Needed: the upper half of a clamp that holds a drone's rotor motor on the end of its arm. Origin: where the motor's vertical axis crosses the arm tube's axis, x outward.

- The tube is carbon, 30 mm outside, and ends at x = 14. A 3 mm spring pin through its top wall at x = -22 sets the motor upright.
- The motor's flat base has four M4 threads on a 32 mm circle, at 45° to the arm, 7 mm deep. It may stand up to 28 mm above the origin.
- Three 3.2 mm leads, side by side over 10.2 mm across the arm, drop from the motor at x = 20.5 and turn into the tube. They end in a round plug, 11.5 mm in diameter, which must pass through this half when a motor is changed.
- The lower half sends up four M3 screws at x = ±11, y = ±18.6. They end 8 mm above the origin.
- Loads are 90 N upward and 2.2 N m about the motor's axis.
- It is exposed to spray and fertiliser.
- 360 a year.

The height follows from the motor screws, whose heads must sit between tube and motor. A 4 mm head with its seat at 18 mm clears the tube by about 1 mm at the closest point. With 6 mm of metal above the seat, the top comes to 24 mm. An M4 x 12 screw then has 6 mm in the motor.

I mill it from 6061, since 360 a year do not pay for a die. The outline is a 56 mm circle cut to 46 mm wide, with R12 corners and a shallow waist on each side. The half-round seat stops at x = 14, so the tube's end locates against a wall. At the tube's end, a 13 x 12 mm opening lets the leads and their plug down.

The lower face is 0.5 mm above the tube's axis, so the clamp closes on the tube first. Four M3 threads, 10 mm deep, take the clamp screws with 7.5 mm of engagement. A 3 mm hole takes the spring pin. The part is tumbled and anodised.

The part in CadQuery (millimetres):

```python
"""Motor saddle."""

import math
import cadquery as cq

PITCH = {3: 0.5, 4: 0.7, 5: 0.8, 6: 1.0}
CLEAR = {3: 3.4, 4: 4.5, 5: 5.5, 6: 6.6}
TUBE_D = 30
TUBE_PAST = 14
CLOCK_PIN, SADDLE_PIN_X = (3, 6), -22  # spring pin, diameter and length: through the tube's wall, it sets the motor upright
MOUNT_R = 28
MOUNT_W = 46
MOUNT_CORNER = 12
MOUNT_SPLIT = 0.5
SADDLE_TOP = 24
WAIST_R, WAIST_Y = 7, 27.5
CLAMP_PITCH = (22, 37.2)
CLAMP_TAP = 10
CLAMP_DRILL = 12.5
MOTOR_PCD, MOTOR_SEAT, MOTOR_CBORE = 32, 18, 7.5  # four M4, the 62 mm motors' pattern
LEAD_WAY = (13, 12)
LEAD_WAY_X = 18.5
LEAD_WAY_R = 3.5


def tan(degrees):
    return math.tan(math.radians(degrees))


def tapped_hole(d, core, thread, drill):
    """A blind thread from z = 0 up, with its core hole and the drill's point."""
    return (
        cq.Workplane("XZ")
        .polyline([(0, 0), (d / 2, 0), (d / 2, thread), (core / 2, thread), (core / 2, drill), (0, drill + core / 2 / tan(59))])
        .close()
        .revolve(360, (0, 0, 0), (0, 1, 0))
    )


def mount_body():
    return (
        cq.Workplane("XY", origin=(0, 0, MOUNT_SPLIT))
        .circle(MOUNT_R)
        .extrude(SADDLE_TOP - MOUNT_SPLIT)
        .intersect(cq.Workplane("XY").box(3 * MOUNT_R, MOUNT_W, 3 * SADDLE_TOP))
        .edges("|Z and (>Y or <Y)")
        .fillet(MOUNT_CORNER)
    )


def tube_seat():
    return cq.Workplane("YZ", origin=(TUBE_PAST, 0, 0)).circle(TUBE_D / 2).extrude(-2 * MOUNT_R)


waist = cq.Workplane("XY").pushPoints([(0, WAIST_Y), (0, -WAIST_Y)]).circle(WAIST_R).extrude(SADDLE_TOP)
lead_way = (
    cq.Workplane("XY")
    .box(*LEAD_WAY, SADDLE_TOP, centered=(True, True, False))
    .edges("|Z")
    .fillet(LEAD_WAY_R)
    .translate((LEAD_WAY_X, 0, 0))
)
clock_pin = cq.Workplane("XY").center(SADDLE_PIN_X, 0).circle(CLOCK_PIN[0] / 2).extrude(SADDLE_TOP)

motor_places = cq.Workplane("XY").polarArray(MOTOR_PCD / 2, 45, 360, 4)
motor_screws = motor_places.circle(CLEAR[4] / 2).extrude(SADDLE_TOP)
motor_heads = (
    cq.Workplane("XY")
    .polarArray(MOTOR_PCD / 2, 45, 360, 4)
    .circle(MOTOR_CBORE / 2)
    .extrude(MOTOR_SEAT)
)

clamp_hole = tapped_hole(3, 3 - PITCH[3], CLAMP_TAP, CLAMP_DRILL).val()
clamp_holes = (
    cq.Workplane("XY", origin=(0, 0, MOUNT_SPLIT))
    .rarray(*CLAMP_PITCH, 2, 2)
    .eachpoint(lambda loc: clamp_hole.moved(loc))
)

saddle = (
    mount_body()
    .cut(waist)
    .cut(tube_seat())
    .cut(lead_way)
    .cut(clock_pin)
    .cut(motor_screws)
    .cut(motor_heads)
    .cut(clamp_holes)
)

result = saddle
```
